In a hand riveter's nose this sliding holder pulls two loose jaws that grip the rivet's mandrel, with up to 8 kN. Heights are from its lower face, which lands on the floor of a 15 mm barrel at the end of each return: a 9.9 mm cross pin lifts it at 38.4 mm and strays about 0.55 mm sideways on its arc, and the jaws' backs form a cone of 13° a side, 6 mm across at the lower face, with their tips 1 mm below it. Above the jaws it houses a sliding pusher of 10.7 mm and a spring that bears on the cross pin; it works greased, among metal dust, and 100,000 a year are needed.

Jaws that tighten under pull need a closed cone round them, so this is a thick-walled cup, open at the top for loading. It is cold extruded in 42CrMo4, with the wall drawn forward over a coned mandrel, then pierced, cross-drilled and hardened.

The outside is 14.4 mm. Its 0.6 mm of play in the barrel lets the case tilt and follow the pin's arc. The 13° cone ends in a 6.5 mm mouth with a short straight land. Above it an 11 mm bore guides the pusher.

Two sections matter. Beside the 10 mm cross hole 28 mm² remain, so 8 kN gives 280 MPa. Round the cone, without friction, the jaws spread the walls with 4 kN / tan 13° = 17 kN over about 63 mm², or 275 MPa. The case runs on 4.5 mm above the hole, so the pin can't tear out.

The part in FreeCAD (millimetres):

```python
"""Jaw case."""

import FreeCAD as App
import Part
from FreeCAD import Vector
from math import asin, cos, degrees, radians, sin, tan

BORE_D, BORE_FLOOR = 15, 15  # the jaw case lands on this floor and ends the opening
OPEN = 30
ROCKER_PIVOT = (12.5, 56.5)
CRANK_ARM, CRANK_LEAD, TAIL_ARM = 17.6, 17, 18.8  # the hand lever's crank pushes a rod against the tail of the rocker that lifts the cross pin; the rod runs close to the axis on which the riveter's head swivels, and the lead is in degrees past square to that axis, when locked
CROSS_D = 10
CASE_BORE, CASE_MOUTH, CASE_LIP, CONE, CASE_END = 11, 6, 6.5, 13, 9.5
CASE_PLAY = 0.6  # in the barrel, so that the case can follow the cross pin's arc
ROD_TRAVEL = CRANK_ARM * (sin(radians(CRANK_LEAD)) + sin(radians(OPEN - CRANK_LEAD)))
TAIL_LEAD = degrees(asin(ROD_TRAVEL / 2 / TAIL_ARM))  # half of the rocker's swing
HOOK_ARM = ROCKER_PIVOT[0] / cos(radians(TAIL_LEAD))
STROKE = 2 * HOOK_ARM * sin(radians(TAIL_LEAD))  # from open to locked; the squeeze adds a tenth
CASE_Z, LIFT_Z = BORE_FLOOR + STROKE, ROCKER_PIVOT[1] + STROKE / 2
CASE_D, CASE_L = BORE_D - CASE_PLAY, LIFT_Z + CASE_END - CASE_Z
MOUTH_R, END_R = 1.2, 0.4


def cone_z(diameter):
    return (diameter - CASE_MOUTH) / 2 / tan(radians(CONE))


# Along z, from its mouth
case = Part.makeCylinder(CASE_D / 2, CASE_L)
case = case.makeFillet(MOUTH_R, [e for e in case.Edges if e.BoundBox.ZMax < MOUTH_R])
case = case.makeFillet(END_R, [e for e in case.Edges if e.BoundBox.ZMin > CASE_L - END_R])

lip_z, bore_z = cone_z(CASE_LIP), cone_z(CASE_BORE)
lip = Part.makeCylinder(CASE_LIP / 2, lip_z)
cone = Part.makeCone(CASE_LIP / 2, CASE_BORE / 2, bore_z - lip_z, Vector(0, 0, lip_z))
bore = Part.makeCylinder(CASE_BORE / 2, CASE_L - bore_z, Vector(0, 0, bore_z))
case = case.cut(lip.multiFuse([cone, bore]))

cross_hole = Part.makeCylinder(
    CROSS_D / 2, 2 * CASE_D, Vector(0, -CASE_D, CASE_L - CASE_END), Vector(0, 1, 0)
)

result = case.cut(cross_hole)
Part.show(result)
```
